Through the middle of a robot's large oil-filled joint runs a cable harness that needs a clear way of 45 mm, inside plastic bushes with 1.5 mm walls, and this part keeps the oil off it. With z from the reducer's output face toward the motor, the output has a 59 mm counterbore from z = −5 to −3 and a 56 mm seat from there to 13.5; a 55 mm lip seal sits at z = 114 to 122, and between them a sleeve with a 57 mm bore spins round the part at 1,100 rpm. The part turns in the seal at up to 180°/s. Two joints in each robot use it, which makes 2,000 a year.

The seal sets the outside at 55 mm, and the harness with its bushes needs at least 48 mm inside. A 50 mm bore leaves a 2.5 mm wall and a 47 mm clear way. It is turned from C45 tube and oiled.

One end is pressed into the output. Its seat is 56.05 mm, 0.05 mm over the bore, and 16.5 mm long. A 58.8 mm collar, 2 mm thick, drops into the counterbore and stops the press at the right depth.

From there to z = 120 the tube stays at 55 mm, 1 mm clear of the spinning sleeve. Because the seat is about 1 mm larger than the seal's track, the ground track slides through the seat without being scratched. The tube ends at z = 124, 2 mm past the seal. Seat and track are ground. The lip rubs at only 3.14 x 0.055 x 0.5 = 0.09 m/s, so the track is left unhardened.

The end that enters the seal has a polished 21° lead-in, 4 mm long, from 55 mm down to 52 mm. With only a 0.4 mm edge break it would still be 54.2 mm across, and could catch and cut the lip. The lead-in leaves a 1 mm wall at the tip, less the 0.4 mm edge break of the bore. It starts 2 mm inside the seal's outer face, and the lip runs deeper in. The bush at this end has a 54 mm rim that passes the lip first, so the bush's designer is asked to bring the rim down to 52 mm too, with its outer edge rounded by 0.5 mm.

The part in CadQuery (millimetres):

```python
"""Main cable tube."""

import cadquery as cq

EDGE = 0.4
TIGHT = 0.05

TUBE = 55
WALL = 2.5
DECK_Z = 122

# Collar and seat of a cable tube in a reducer's output
start, step, end = -5, 13.5, DECK_Z + 2
shoulder = start + 2

# Its seal's track passes the seat freely, and its collar stops the press.
collar = (TUBE + 4 - 0.2) / 2
track = (TUBE + 1 + TIGHT) / 2
outside = TUBE / 2
inside = outside - WALL
track_edge = (track - outside) / 2  # half of the small step down to the tube

LEAD_IN = [(outside, DECK_Z - 2), (52 / 2, end)]  # polished, in place of the last edge break, so that the end doesn't cut the seal's lip

# half section as (radius, z), its edges broken
section = [
    (collar - EDGE, start),
    (collar, start + EDGE),
    (collar, shoulder - EDGE),
    (collar - EDGE, shoulder),
    (track, shoulder),
    (track, step - track_edge),
    (track - track_edge, step),
    (outside, step),
    *LEAD_IN,
    (inside + EDGE, end),
    (inside, end - EDGE),
    (inside, start + EDGE),
    (inside + EDGE, start),
]

result = cq.Workplane("XZ").polyline(section).close().revolve(360, (0, 0, 0), (0, 1, 0))
```
